- Four leg hips on one side of a toy spider stand in sockets below. This part holds their upper ends.
- Datum: x along the body from the middle of the four hips, y outward from the body's centre plane, z up from the part's underside.
- Hip journals at (-22, 22), (-7.5, 26.5), (7.5, 26.5) and (22, 22): 4.43 mm thick at the root, 4.36 at the tip, which stands at z = 3.6 and has a 0.35 mm chamfer. Each turns up to 10° each way.
- Two body posts at (-13, 18.5) and (13, 18.5): 4.6 mm across, tips at z = 1, with pilot holes for 2.3 mm thread-forming screws.
- Keep clear of the gearbox, inside y = 14.5, and of a post 8.4 mm across at (0, 28.5).
- Worst load: 96 N sideways on one journal, when the toy is lifted by a claw.
- The other side of the body has the same layout, turned half a turn.
- 200,000 a year.

Since the hip pattern is symmetrical about x = 0, one symmetrical plate serves both sides, from one injection mould. ABS is stiff enough and gives a fair bearing for slow, small swings.

- The plate is 2 mm thick. Round bosses, 6.7 mm across at the top, raise each bearing to 3.6 mm, level with the journal's tip. Less the bore's 0.3 mm lead-in and the tip's 0.35 mm chamfer, the journal bears over about 3 mm. On a 4.4 mm journal, 96 N is then about 96/(4.4 × 3) = 7.3 MPa.
- The bores taper with the journals: 4.48 mm at the top and slightly wider below, which leaves about 0.12 mm of play and releases from the mould.
- Pockets 1 mm deep fit over the tips of the two posts. They locate the plate and take the side load, so the screws only hold it down.
- The inner edge lies at y = 14.7 or beyond, and a notch in the outer edge passes the 8.4 mm post.

CAD program (CadQuery, mm):

```python
"""Hip plate. Holds the four upper hip journals of one side, and is located by the tips of its two posts."""

from math import radians, tan
import cadquery as cq

SIDES = (-1, 1)
DRAFT = 0.7  # degrees, on the bosses; the bores for journals and posts have 0.5
SMALL_SCREW = (2.3, 8, 1.8, 2.6, 4.8)
HIP_ROOF = 25.6
HIP_PEG, HIP_PEG_ENDS, HIP_PLAY, HIP_BOSS = 4.4, (15.4, 29.4), 0.12, 7  # a journal below and one above
HIPS = [(-15.5, 22, (-37, -30), 5.1), (-1, 26.5, (-14, -14), 5.3), (14, 26.5, (14, 14), 5.3), (28.5, 22, (30, 30), 5.1)]
HIP_MID = (HIPS[0][0] + HIPS[3][0]) / 2
HIP_PLATE_Z = HIP_ROOF + 0.2
HIP_PLATE_T = 2
HIP_PLATE_Y = 15.7
HIP_SCREW_Y = 18.5
HIP_SPIGOT = 1
CRANK_PITCH = 13


def post(x, y, tip, d, angle=DRAFT):
    """An upright boss or core pin on z = 0, d across at its tip and thicker toward its root."""
    root_d = d + 2 * tip * tan(radians(angle))
    return cq.Workplane(obj=cq.Solid.makeCone(root_d / 2, d / 2, tip, cq.Vector(x, y, 0)))


def bearing_hole(x, y, floor, d):
    """An upright bore for a journal, with its lead-in."""
    lead = cq.Solid.makeCone((d + 0.7) / 2, d / 2, 0.3, cq.Vector(x, y, 0))
    return post(x, y, floor, d, 0.5).union(cq.Workplane(obj=lead))


hips, screws = [(x - HIP_MID, y) for x, y, *_ in HIPS], [(a * CRANK_PITCH, HIP_SCREW_Y) for a in SIDES]
half = [(9.5, HIP_PLATE_Y - 1), (16.5, HIP_PLATE_Y - 1), (22, HIP_PLATE_Y), (25.8, 19.5), (25.8, 24), (23.5, 26.3), (9, 30.4), (5.2, 30.4), (4.8, 25.4), (2.6, 23.4)]
plate = cq.Workplane("XY").polyline(half + [(-x, y) for x, y in half[::-1]]).close().extrude(HIP_PLATE_T)

top = HIP_PEG_ENDS[1] - HIP_PLATE_Z
for x, y in hips:
    plate = plate.union(post(x, y, top, HIP_BOSS - 0.3))
for x, y in screws:
    plate = plate.union(post(x, y, HIP_PLATE_T + HIP_SPIGOT, HIP_BOSS - 0.3))

for x, y in hips:
    plate = plate.cut(bearing_hole(x, y, top, HIP_PEG + HIP_PLAY - 0.04))
for x, y in screws:
    plate = plate.cut(bearing_hole(x, y, HIP_SPIGOT, 4.7))

screw_holes = cq.Workplane("XY").pushPoints(screws).circle(SMALL_SCREW[3] / 2).extrude(5)
result = plate.cut(screw_holes)
```
